Please cover the back and flanks of a robot finger's first link; people will see and touch it. Datum is the knuckle axis: y toward the pad, z toward the tip, x across, in mm.

With its joints the link is 14.6 wide as far back as y -7.4; from there to its back at y -9.7 it stays within x ±4.8. Its far pivot is at z 45. A circuit board on one flank reaches y -9.9 at x 5.6, and x 6.9 with its screw heads, which are centred on y -7.8. At the knuckle, two spring horns reach 10.9 round the axis within x ±7, and the cover swings past them through 90 degrees. Two 1.6 x 6 tapping screws come from the pad side at x -4.5, z 16.5 and 28. Their heads sit at y -3, and the link's seats for the cover are at y -5.5. With the next finger alongside, stay within 21 overall. Our press takes parts up to 80 long. 1,000 a year.

At 1,000 a year a mould is worth having, and PC-ABS gives a tough, clean surface. The cover is a U, 58 mm long with a 1.1 mm wall, open toward the pad so that the core draws out. Its flanks open by 0.7 degrees for the same reason.

Inside it is 15 mm wide at y -7.4, which clears link and board. Behind that its shoulders round in, to about 13 mm at y -9.7 by the link's far end, where the link's back is only 9.6 wide. Toward the knuckle the back rises to 15.6 mm from the axis, so that its rounded shoulders pass the spring horns. At the far end it falls to 11.2.

Round cheeks cover both pivots, with raised caps that make it 19 mm wide. The caps stand 0.8 mm proud of the flanks and would lock in a mould that opens only along y, so a side slide forms the outside of each flank. A notch 8.8 mm wide at the root leaves the return spring in view.

Two bosses, 3.4 mm across, stand on the link's seats. They are cored 7 and 5.6 mm deep for the 3.5 mm of screw that reach them. The screws enter from the pad side, so none shows on the back.

The part in build123d (millimetres):

```python
"""Proximal cover."""

import functools
import math
from build123d import *

X, Y, Z = Vector(1, 0, 0), Vector(0, 1, 0), Vector(0, 0, 1)
CUT, KEEP = Mode.SUBTRACT, Mode.INTERSECT
FAR = 200  # past every edge of the hand
PROXIMAL, MIDDLE, DISTAL = 45, 27, 34
RUN = 0.05
WALL_BACK = -7.4
COVER_SCREW_X = -4.5
COVER_SEAT = -5.5
COVER_BOSS = 3.4
COVER_SCREWS = {"Proximal": {16.5: 7, 28: 5.6}, "Middle": {13.5: 4.5}, "Distal": {10.7: 5.9}}  # z: depth of the cored hole
TIP_START, TIP_SLOPE = (4.8, 14), 18  # where the fingertip's slanted face begins, and its angle
COVER_HALF, COVER_WALL, COVER_R, COVER_DRAFT = 8.6, 1.1, 3.5, 0.7
COVER_EDGE, COVER_BACK, TIP_BACK = 4.4, -11.1, -12.5
ROOT_CHEEK_R, PIP_CHEEK_R, DIP_CHEEK_R, SEAM = 7.3, 5.8, 4.8, 0.6
CAP_X, CAP_TAPER = 9.5, 30  # raised caps over the pivots
RIDGE = [(-12, -13.2, -15.6), (4, -13.2, -15.6), (19, -12.9, -15.1), (28, -12, -13.2), (36, -11.3, -11.6), (44, -11.1, -11.2), (56, -11.1, -11.2)]  # z, shoulder, crest
NOTCH_HALF, NOTCH_TOP = 4.4, 13.7
MIDDLE_COVER_START = [(-14, 0.5), (-2.4, 6)]
TIP_R, TIP_EDGE_R = 7, 3
NAIL_Y, NAIL_FROM, NAIL_COVE_R, NAIL_DEPTH = -7.6, 13, 2.2, 0.35  # the cove that sets the nail off from the fingertip
GAP = 0.1


def rect(u0, u1, v0, v1, r=0):
    with BuildSketch(mode=Mode.PRIVATE) as s:
        with Locations(((u0 + u1) / 2, (v0 + v1) / 2)):
            RectangleRounded(abs(u1 - u0), abs(v1 - v0), r) if r else Rectangle(abs(u1 - u0), abs(v1 - v0))
    return s.sketch


def disc(r, *centres):
    with BuildSketch(mode=Mode.PRIVATE) as s:
        with Locations(*(centres or [(0, 0)])):
            Circle(r)
    return s.sketch


def polar(centre, r, angle):
    return (centre[0] + r * math.cos(math.radians(angle)), centre[1] + r * math.sin(math.radians(angle)))


def outline(*corners):
    """A polygon through (u, v); a third number rounds that corner."""
    with BuildSketch(mode=Mode.PRIVATE) as s:
        Polygon(*[c[:2] for c in corners], align=None)
        for c in corners:
            if len(c) > 2 and c[2]:
                fillet(s.vertices().sort_by_distance((*c[:2], 0))[0], c[2])
    return s.sketch


def band(*circles):
    """The outline of a band stretched round circles (u, v, radius), listed anticlockwise; radius 0 is a corner."""
    leave = [math.degrees(math.atan2(b[1] - a[1], b[0] - a[0]) - math.acos((a[2] - b[2]) / math.dist(a[:2], b[:2]))) for a, b in zip(circles, circles[1:] + circles[:1])]
    with BuildSketch(mode=Mode.PRIVATE) as s:
        with BuildLine():
            for k, (a, b) in enumerate(zip(circles, circles[1:] + circles[:1])):
                if a[2]:
                    CenterArc(a[:2], a[2], leave[k - 1], (leave[k] - leave[k - 1]) % 360)
                Line(polar(a, a[2], leave[k]), polar(b, b[2], leave[k]))
        make_face()
    return s.sketch


def extrude_x(sketch, x0, x1, mode=Mode.ADD):
    """A sketch in (y, z), from x0 to x1."""
    return extrude(Plane.YZ.offset(min(x0, x1)) * sketch, abs(x1 - x0), dir=X, mode=mode)


def extrude_y(sketch, y0, y1, mode=Mode.ADD):
    """A sketch in (x, z), from y0 to y1."""
    return extrude(Plane.XZ.offset(-min(y0, y1)) * sketch, abs(y1 - y0), dir=Y, mode=mode)


def turned(*profile, on=Plane.XY, mode=Mode.ADD):
    """A profile in (diameter, z), revolved about the plane's normal."""
    return revolve(on * (Plane.XZ * outline(*[(p[0] / 2, *p[1:]) for p in profile])), Axis(on.origin, on.z_dir), mode=mode)


def cover_half(y, wall):
    return COVER_HALF - wall + (y - WALL_BACK) * math.tan(math.radians(COVER_DRAFT))


def cover_section(z, shoulder, crest, wall):
    """A U with round shoulders and a ridge along its back."""
    top, r = 30 + wall, COVER_R - wall
    knee, flat = (cover_half(shoulder + COVER_R, wall), shoulder + COVER_R), (COVER_HALF - COVER_R + 0.6, shoulder + wall + 0.05)
    flip = lambda q: (-q[0], q[1])
    bend = polar((COVER_HALF - COVER_R, shoulder + COVER_R), r, -45)
    ridge = (3.1 - 0.3 * wall, wall + crest + 0.22 * (shoulder - crest))
    flat = (flat[0] - 0.5 * wall, flat[1])
    with BuildSketch(Plane.XY.offset(z), mode=Mode.PRIVATE) as s:
        with BuildLine():
            Polyline(knee, (cover_half(top, wall), top), (-cover_half(top, wall), top), flip(knee))
            ThreePointArc(flip(knee), flip(bend), flip(flat))
            Spline(flip(flat), flip(ridge), (0, crest + wall), ridge, flat)
            ThreePointArc(flat, bend, knee)
        make_face()
    return s.sketch


def cover_form(link, wall=0):
    with BuildPart() as p:
        if link == "Proximal":
            loft([cover_section(*row, wall) for row in RIDGE])
        elif link == "Middle":
            extrude(cover_section(-12, COVER_BACK, COVER_BACK - 0.1, wall), MIDDLE + 24, dir=Z)
        else:
            half, end = cover_half(TIP_BACK + wall, wall), DISTAL - wall
            plan = outline((-half, -16), (half, -16), (half, end, TIP_R - wall), (-half, end, TIP_R - wall))
            extrude(Plane.XZ.offset(-TIP_BACK - wall) * plan, -42, taper=-COVER_DRAFT)
            fillet([e for e in p.faces().sort_by(Axis.Y)[0].edges() if e.center().Z > -15], TIP_EDGE_R - wall)
    return p.part


def cap(sketch):
    """A raised cap over a pivot, on both sides of a cover."""
    start = COVER_HALF - 0.2
    one = extrude(Plane.YZ.offset(start) * sketch, CAP_X - start, dir=X, taper=CAP_TAPER, mode=Mode.PRIVATE)
    add([one, one.mirror(Plane.YZ)])


def nail_line(z):
    """The curved seam across the back of the end joint: all that lies short of it."""
    return band((0, z - 13, 13), (0, -FAR, 13))


def nail_cove():
    """It runs round the fingertip, and fades out along both flanks."""
    out, end = cover_half(NAIL_Y, 0) + NAIL_COVE_R, DISTAL + NAIL_COVE_R - NAIL_DEPTH
    right = [(out + RUN, NAIL_Y, NAIL_FROM), (out - NAIL_DEPTH - GAP, NAIL_Y, end)]
    with BuildPart() as p:
        with BuildLine() as path:
            FilletPolyline(*right, *[(-x, y, z) for x, y, z in right[::-1]], radius=TIP_R + NAIL_COVE_R - NAIL_DEPTH)
        with BuildSketch(Plane(path.line @ 0, x_dir=Y, z_dir=path.line % 0)):
            Circle(NAIL_COVE_R)
        sweep()
    return p.part


@functools.cache
def cover_outside(link):
    with BuildPart() as p:
        add(cover_form(link))
        if link == "Proximal":
            with BuildSketch(mode=Mode.PRIVATE) as side:
                add(outline((COVER_EDGE, 0), (COVER_EDGE, 34.5, 2), (PIP_CHEEK_R - 0.1, 38, 2), (PIP_CHEEK_R - 0.1, PROXIMAL), (-2.4, PROXIMAL + 5.2), (-18, PROXIMAL - 2.3), (-18, 1), (-9, 1, 2), (-5, -5)))
                add(disc(ROOT_CHEEK_R))
                add(disc(PIP_CHEEK_R, (0, PROXIMAL)))
            extrude_y(rect(-NOTCH_HALF, NOTCH_HALF, -FAR, NOTCH_TOP, 1.5), -FAR, 0, CUT)  # shows the return spring
            cap(band((0, 0, 5.8), (-1, 12, 4.6)))
            cap(band((0, PROXIMAL + 0.4, 4.6), (-0.7, PROXIMAL - 5.3, 5.7)))
            extrude_x(side.sketch, -FAR, FAR, KEEP)
        elif link == "Middle":
            extrude_x(outline((COVER_EDGE, 7.2, 0.8), (COVER_EDGE, MIDDLE - 6, 0.8), (0, MIDDLE - 5), (-3.6, MIDDLE - 3.9), (-8, MIDDLE - 1.6), (-9, MIDDLE + 1), (-14, MIDDLE + 1), *MIDDLE_COVER_START), -FAR, FAR, KEEP)
            extrude_y(nail_line(MIDDLE + 0.3), -FAR, FAR, KEEP)
            extrude_x(disc(PIP_CHEEK_R + SEAM), -FAR, FAR, CUT)
            extrude_x(disc(DIP_CHEEK_R + SEAM, (0, MIDDLE)), -FAR, FAR, CUT)
        else:
            with BuildSketch(mode=Mode.PRIVATE) as side:
                add(outline((TIP_START[0] - 0.1, 0), TIP_START, polar(TIP_START, 25, 90 + TIP_SLOPE), (-14, DISTAL + 4), (-14, -1), (-8, -1), (-3.2, -3.4)))
                add(disc(DIP_CHEEK_R))
            extrude_x(side.sketch, -FAR, FAR, KEEP)
            extrude_y(nail_line(0.3 + SEAM), -FAR, -9, CUT)
            cap(disc(4.4))
            add(nail_cove(), mode=CUT)
    return p.part


def cover_boss(link, z, cored):
    """The boss that a cover's screw forms its thread in."""
    with BuildPart() as p:
        turned((1.3, 0), (COVER_BOSS - 0.17, 0), (COVER_BOSS, 9), (0, 9), (0, cored), (1.2, cored), on=Plane((COVER_SCREW_X, COVER_SEAT, z), z_dir=-Y))
        add(cover_form(link, COVER_WALL / 2), mode=KEEP)
    return p.part


link = "Proximal"

with BuildPart() as p:
    add(cover_outside(link))
    add(cover_form(link, COVER_WALL), mode=CUT)
    for z, cored in COVER_SCREWS[link].items():
        add(cover_boss(link, z, cored))

result = p.part
```
